Between a driven hub and a floating cam, both steel, sits a small loose piece that passes on torque but lets the two axes stand up to 0.2 mm apart. Sizes are in mm, from its seat on the hub.
- Hub: 24.8 across, with a tongue 11.98 wide and 2 high along x. A 10 mm stub rises through the centre.
- Cam: underside at 3.2, 33 across, with a slot 12 wide and 2.1 deep along y.
- Peak torque 0.9 N m at up to 3,500 rpm, in grease, with a small slide on every turn.
- Total angular play of both joints: under 17 arc minutes.
- 1,500 a year.

Offset in any direction needs two slides at right angles, so the insert has a slot along x for the hub's tongue and its own tongue along y for the cam. Phosphor bronze runs well on greased steel. The blank is turned and parted off bar, then milled from opposite sides.

The slot is 12 wide and 2.1 deep, so the hub's tongue does not bottom; 1.1 of web remains above it. The tongue is 11.98 wide and 2 high. Its 30 mm diameter makes the tongue long, which cuts play: 0.02 / 10.9 + 0.02 / 13.8 = 0.0033 rad, about 11 arc minutes. Widths are gauged and inserts matched to their neighbours to stay under 17.

At 0.9 N m each half flank on the hub's side carries about 62 N over 10.9 x 1.7 = 18.5 mm², a mean of 3.4 MPa. The 10.4 bore leaves 0.2 of float round the stub.

CAD program (OpenSCAD, mm):

```openscad
// Oldham insert. z = 0 lies on the hub. The slot runs along x, the tongue along y.

$fn = 96;

LEAD = 0.3;
STUB_D = 10;
TONGUE_W = 12;
TONGUE_H = 2;
TONGUE_PLAY = 0.02;  // the play of both slots makes about 11 arc minutes
SLOT_DEPTH = TONGUE_H + 0.1;
INSERT_D = 30;
INSERT_H = 3.2;
FLOAT_BORE = STUB_D + 0.4;  // insert and cam may stand 0.2 off the hub's axis
COLLAR_D = 33;  // the cam's diameter; cuts this far out clear the insert's rim
eps = 0.01;

// The half section of the ring, with both outer corners chamfered.
module half_section() {
    bore = FLOAT_BORE / 2;
    rim = INSERT_D / 2;
    top = INSERT_H + TONGUE_H;
    polygon([
        [bore, 0], [rim - LEAD, 0], [rim, LEAD],
        [rim, top - LEAD], [rim - LEAD, top], [bore, top]
    ]);
}

// The section of what is cut away on both sides of an Oldham tongue, with its lead-in.
module beside_tongue(foot) {
    half = (TONGUE_W - TONGUE_PLAY) / 2;
    top = foot + TONGUE_H;
    for (side = [0, 1])
        mirror([side, 0])
            polygon([
                [half, foot], [COLLAR_D, foot], [COLLAR_D, top + eps],
                [half - LEAD - eps, top + eps], [half, top - LEAD]
            ]);
}

module insert() {
    difference() {
        rotate_extrude() half_section();
        rotate([90, 0, 0])
            linear_extrude(2 * INSERT_D, center = true)
                beside_tongue(INSERT_H);
        translate([-INSERT_D, -TONGUE_W / 2, -eps])
            cube([2 * INSERT_D, TONGUE_W, SLOT_DEPTH + eps]);
    }
}

insert();
```
